The front joint of a server drive-bay blank needs a radio screen that touches the steel bay all round. Datum: centre of the joint; x right, z up, distances ahead.

- Bay: 76.5 × 15.5 mm, plated; the blank slides in and out 100 times. Panel body: 76 × 15 mm.
- Seat: the front unit's neck, 75 × 14 mm, runs 8 mm ahead to a shoulder. Its roof has a window 4.25 mm wide, centred at x 2.4, 4.9 to 6.8 mm ahead, to hold the screen before the joint closes.
- Passing through: four hooks 3.4 mm wide at x −20.8 and 26.8, reaching 4.4 mm above and below centre and bending inward to 1.65 mm; two 2.1 mm pins at x −25.6 and 20.8, z −3.7.
- Air: eight 3.3 mm holes at x −34, −29.6, 16 and 33, z ±3.5.

No gap over 8 mm between contacts. Sliding drag 15 N at most. Yearly need: 500,000.

Contact on four sides, from one piece, at this number points to a progressive die and full-hard 301 stainless strip. A plate of 75 × 14 mm fills the joint, with clearance holes for hooks, pins and air.

Rows of arched fingers fold forward from its edges: 15 on top, 16 below and 4 on each side. They stand 0.55 mm proud of the body, and the bay presses them about 0.3 mm. At 0.05 mm thick I estimate up to 0.6 N each, so the drag at a friction of 0.3 is 39 × 0.6 × 0.3 = 7 N, to be tested.

The long rows have a pitch of 4.75 mm. A band ties the finger ends so that none can snag alone. Their toes end 6.9 mm ahead, which leaves 1.1 mm to the shoulder as the arches flatten.

On top a flat tab replaces one finger and hooks into the neck's window. The gap between contacts there is 5.85 mm, the longest.

The model, in FreeCAD:

```python
"""EMI shield, drawn with x right, y up (the brief's z) and z ahead; the plate's rear face is at z = 0."""

from math import copysign, cos, radians, sin

import FreeCAD as App
import Part
from FreeCAD import Vector

HEIGHT = 15
PLAY, CLOSE_PLAY = 0.3, 0.2
NECK_STEP = 0.5
INLET_D = 3.3
HOOK_XS = (-20.8, 26.8)
HOOK_W = 3.4
BARB = 0.7
CATCH_Z = 3.7
WINDOW_Z = 1.3
PILOTS = [(-25.6, -CATCH_Z), (20.8, -CATCH_Z)]
PILOT_HOLE = 2.4
FRONT_INLETS = [(x, z) for x in (-34, -29.6, 16, 33) for z in (3.5, -3.5)]
FOIL, FOLD_R = 0.05, 0.3  # full-hard strip: 0.5 N a finger in the bay, and still elastic when pressed flush
CROWN_R = 1.2  # tight enough to hold its angle against springback
PLATE_W, PLATE_H, RELIEF = 75, 14, 0.15  # base plate, trapped in the joint
LONG_ROW, SIDE_ROW = 72.2, 12.2  # the rows end short of the corners, where the die carries the plate
RISE, RISE_L, FALL, TOE_L = 11, 2.8, 18, 0.3
FINGERS, FINGER_PITCH, SIDE_PITCH = 16, 4.75, 4.2
SLIT_W, SLIT_START, SLIT_END = 1.1, 0.6, 5.9
TAB_L, TAB_HOOK = 4.4, 0.6  # the tab's end turns down and catches in the neck's window
TAB_X, TAB_W = FINGER_PITCH / 2, FINGER_PITCH - SLIT_W
CROWN_Z = (PLATE_H / 2 + RELIEF + (FOLD_R + FOIL) * cos(radians(RISE)) + RISE_L * sin(radians(RISE))
           + (CROWN_R + FOIL) * (1 - cos(radians(RISE))))
FALL_H = CROWN_Z - FOIL - (HEIGHT / 2 - NECK_STEP)  # the toe lands on the neck
FALL_L = (FALL_H - (CROWN_R + FOLD_R + FOIL) * (1 - cos(radians(FALL)))) / sin(radians(FALL))
FINGER = [(RELIEF, 90 - RISE, FOLD_R), (RISE_L, RISE + FALL, CROWN_R), (FALL_L, -FALL, FOLD_R), (TOE_L, 0, 0)]
TAB = [(RELIEF, 90, FOLD_R), (TAB_L, 90, FOLD_R), (TAB_HOOK, 0, 0)]
TOP_COMBS = [(-LONG_ROW / 2, -SLIT_W / 2), (FINGER_PITCH + SLIT_W / 2, LONG_ROW / 2)]
BOTTOM_COMB, SIDE_COMB, TAB_SPAN = (-LONG_ROW / 2, LONG_ROW / 2), (-SIDE_ROW / 2, SIDE_ROW / 2), (TAB_X - TAB_W / 2, TAB_X + TAB_W / 2)
LONG_SLITS = [(i - FINGERS / 2) * FINGER_PITCH for i in range(1, FINGERS)]
SIDE_SLITS = [-SIDE_PITCH, 0, SIDE_PITCH]
WINDOW_W, BARB_ROOM = HOOK_W + 2 * PLAY, CATCH_Z + BARB + CLOSE_PLAY  # the barbs pass the plate freely

X, Y, Z = Vector(1, 0, 0), Vector(0, 1, 0), Vector(0, 0, 1)


def slot(center, along, across, length, width):
    """Face of a round-ended slot; the length is overall."""
    start = center - along * ((length - width) / 2)
    end = center + along * ((length - width) / 2)
    side, tip = across * (width / 2), along * (width / 2)
    edges = [
        Part.LineSegment(start - side, end - side),
        Part.Arc(end - side, end + tip, end + side),
        Part.LineSegment(end + side, start + side),
        Part.Arc(start + side, start - tip, start - side),
    ]
    return Part.Face(Part.Wire([edge.toShape() for edge in edges]))


def front_holes(window_top):
    """Inlets, hook windows and pilot holes of the shield; the right pilot has a slot, which takes up shrinkage."""
    holes = []
    window_h = window_top - WINDOW_Z
    for x in HOOK_XS:
        for side in (1, -1):
            y = side * (WINDOW_Z + window_top) / 2
            window = Part.makeBox(WINDOW_W, window_h, FOIL, Vector(x - WINDOW_W / 2, y - window_h / 2, 0))
            upright = [edge for edge in window.Edges if abs(edge.tangentAt(edge.FirstParameter).z) > 0.5]
            holes.append(window.makeFillet(PLAY, upright))
    for x, y in FRONT_INLETS:
        holes.append(Part.makeCylinder(INLET_D / 2, FOIL, Vector(x, y, 0)))
    holes.append(Part.makeCylinder(PILOT_HOLE / 2, FOIL, Vector(*PILOTS[0], 0)))
    holes.append(slot(Vector(*PILOTS[1], 0), X, Y, PILOT_HOLE + 2 * PLAY, PILOT_HOLE).extrude(Z * FOIL))
    return holes


def comb(profile, xs, slits=()):
    """A flange of the shield between two x, slit into fingers whose ends stay tied."""
    # middle of the foil: the end of each straight, then the middle and end of its bend
    y, z, heading = 0, FOIL / 2, 0
    spine = [(y, z, heading)]
    for straight, angle, radius in profile:
        y, z = y + straight * cos(heading), z + straight * sin(heading)
        spine.append((y, z, heading))
        if angle:
            r = copysign(radius + FOIL / 2, angle)
            center_y, center_z = y - r * sin(heading), z + r * cos(heading)
            for turned in (heading + radians(angle) / 2, heading + radians(angle)):
                spine.append((center_y + r * sin(turned), center_z - r * cos(turned), turned))
            y, z, heading = spine[-1]
    lower = [Vector(xs[0], y + FOIL / 2 * sin(a), z - FOIL / 2 * cos(a)) for y, z, a in spine]
    upper = [Vector(xs[0], y - FOIL / 2 * sin(a), z + FOIL / 2 * cos(a)) for y, z, a in spine]

    outline = []
    last = upper[0]
    for side in (lower, upper[::-1]):
        outline += [Part.LineSegment(last, side[0]), Part.LineSegment(side[0], side[1])]
        for i in range(2, len(side), 3):
            outline += [Part.Arc(side[i - 1], side[i], side[i + 1]), Part.LineSegment(side[i + 1], side[i + 2])]
        last = side[-1]
    wire = Part.Wire([edge.toShape() for edge in outline])
    flange = Part.Face(wire).extrude(X * (xs[1] - xs[0]))

    inside = [Vector(x, 0, (SLIT_START + SLIT_END) / 2) for x in slits if xs[0] < x < xs[1]]
    if inside:
        flange = flange.cut([slot(center, Z, X, SLIT_END - SLIT_START, SLIT_W).extrude(Y * HEIGHT) for center in inside])
    return flange


plate = Part.makeBox(PLATE_W, PLATE_H, FOIL, Vector(-PLATE_W / 2, -PLATE_H / 2, 0)).cut(front_holes(BARB_ROOM))

# top row, and the short tab that holds the shield on the neck
flanges = [
    flange.translated(Y * (PLATE_H / 2))
    for flange in [comb(FINGER, xs, LONG_SLITS) for xs in TOP_COMBS] + [comb(TAB, TAB_SPAN)]
]

# bottom row
bottom_row = comb(FINGER, BOTTOM_COMB, LONG_SLITS).translated(Y * (PLATE_H / 2))
flanges.append(bottom_row.rotated(Vector(0, 0, 0), Z, 180))

# side rows
side_row = comb(FINGER, SIDE_COMB, SIDE_SLITS).translated(Y * (PLATE_W / 2))
for angle in (-90, 90):
    flanges.append(side_row.rotated(Vector(0, 0, 0), Z, angle))

result = plate.multiFuse(flanges).removeSplitter()
Part.show(result)
```
